One rib hangs each of a drone's two rotor booms from its wing, 80 a year, inside a fairing. Positions are aft of the wing's leading edge, then above its chord plane: the wing offers two 13.96 mm pins at (188, 10) and (335, 5), each with an M8 end screw whose 24 mm washer clamps the rib against a 22 mm spacer, and the boom's two clamps have 8.1 mm forks with M5 cross bolts at (185, -11) and (355, -11); the boom's top is at -25, and the fairing's skin falls from +40 at 150 to +23 at 350. Wing joiners of 31.85 mm at (150, 10) and 15.85 mm at (285, 7) pass through and must carry no boom load, and a 10 mm grooved stud at (230, 10) must be locked by an M5 screw from above, passing 5.6 mm behind its centre. Full pitch control puts 260 N·m and 370 N of lift through the rib.

The moment becomes forces at two pairs of holes: 260 N·m over 147 mm, plus half the lift, is about 2 kN on a pin, and over 170 mm about 1.7 kN on a bolt. I mill the rib from 10 mm 7075 plate and face both sides to 7.95 to 8.00 mm, measured over the anodising, which fits the forks; rolled 8 mm plate can be thicker than their 8.1 mm. Bearing stress is then 17 MPa at the pins and 43 MPa at the bolts. The bolts sit within 20 mm of the pins along the chord, so the plate between them bends little.

The front pin's hole is round and the rear one is a slot along the chord, which takes up spacing errors. Holes of 33.5 and 17.5 mm leave the joiners free, and the stud's seat is an oversize slot.

The locking screw runs down inside the plate's thickness, plain at first and threaded below the stud. Three windows remove weight between the load paths. Bolt and lock holes are drilled in a jig, and the rib is anodised.

The part in CadQuery (millimetres):

```python
"""Saddle rib."""

import cadquery as cq

PITCH = {3: 0.5, 4: 0.7, 5: 0.8, 6: 1.0, 8: 1.25}
SPAR = (150, 10)
SPAR_BORE = 32
REAR_SPAR = (285, 7)
REAR_SPAR_BORE = 16
BOOM_PINS = ((188, 10), (335, 5))
BOOM_PIN_D = 14
JOINER_ROOM = 1.5
OUTER_STUD, STUD_SEAT = (230, 10), (11, 13)  # it holds the outer wing on its joiners; its seat is an oversize slot, so that it takes none of their load
STUD_GROOVE = (6, 5.2)
LOCK_RISE = 15
LOCK_L = 30
SADDLE_RIB_T, SADDLE_RIB_Y, SADDLE_RIB_Z = 8, (128, 368), (-19, 31)
BAND_Y = (185, 355)
BAND_BOLT_Z = -11

LOCK_AT = (OUTER_STUD[0] + sum(STUD_GROOVE) / 2, OUTER_STUD[1] + LOCK_RISE)  # where the lock screw's head bears
SADDLE_SEATS = [(SPAR, SPAR_BORE + JOINER_ROOM), (REAR_SPAR, REAR_SPAR_BORE + JOINER_ROOM)]
LOCK_PLAIN = LOCK_RISE + STUD_SEAT[1] / 2  # the thread begins under the stud
LOCK_THREAD = LOCK_L - LOCK_PLAIN + 1


def saddle_rib_blank():
    """The rear pin's hole is a slot along the chord."""
    (y0, y1), (low, high), front, rear = SADDLE_RIB_Y, SADDLE_RIB_Z, LOCK_AT[1], 20
    half = SADDLE_RIB_T / 2
    rib = (
        cq.Workplane("XY")
        .polyline([(138, -11), (170, low), (y1, low), (y1, -2), (350, rear), (268, rear + 2), (250, front), (178, front), (161, high), (139, high), (y0, 20), (y0, 0)])
        .close()
        .extrude(half, both=True)
        .edges("|Z")
        .fillet(5)
    )
    for at, d in (*SADDLE_SEATS, (BOOM_PINS[0], BOOM_PIN_D)):
        rib = rib.cut(cq.Workplane("XY").center(*at).circle(d / 2).extrude(half, both=True))
    rib = rib.cut(cq.Workplane("XY").center(*BOOM_PINS[1]).slot2D(BOOM_PIN_D + 1, BOOM_PIN_D).extrude(half, both=True))
    rib = rib.cut(cq.Workplane("XY").center(*OUTER_STUD).slot2D(*STUD_SEAT[::-1], 90).extrude(half, both=True))
    for at, size in (((210.5, 3), (19, 32)), ((256.5, 1), (27, 28)), ((309.5, 0.5), (19, 27))):
        rib = rib.cut(cq.Workplane("XY").center(*at).box(*size, SADDLE_RIB_T).edges("|Z").fillet(5))
    return rib


# A tapped hole's pilot runs three pitches deeper than its thread.
lock_plain = cq.Workplane("XZ", origin=(*LOCK_AT, 0)).circle(5.1 / 2).extrude(LOCK_PLAIN)
lock_thread_at = (LOCK_AT[0], LOCK_AT[1] - LOCK_PLAIN, 0)
lock_thread = cq.Workplane("XZ", origin=lock_thread_at).circle(5 / 2).extrude(LOCK_THREAD)
lock_pilot = cq.Workplane("XZ", origin=lock_thread_at).circle((5 - PITCH[5]) / 2).extrude(LOCK_THREAD + 3 * PITCH[5])

hanger_bores = (
    cq.Workplane("XY")
    .pushPoints([(y, BAND_BOLT_Z) for y in BAND_Y])
    .circle(5.1 / 2)
    .extrude(SADDLE_RIB_T / 2, both=True)
)

result = saddle_rib_blank().cut(lock_plain).cut(lock_thread).cut(lock_pilot).cut(hanger_bores)
```
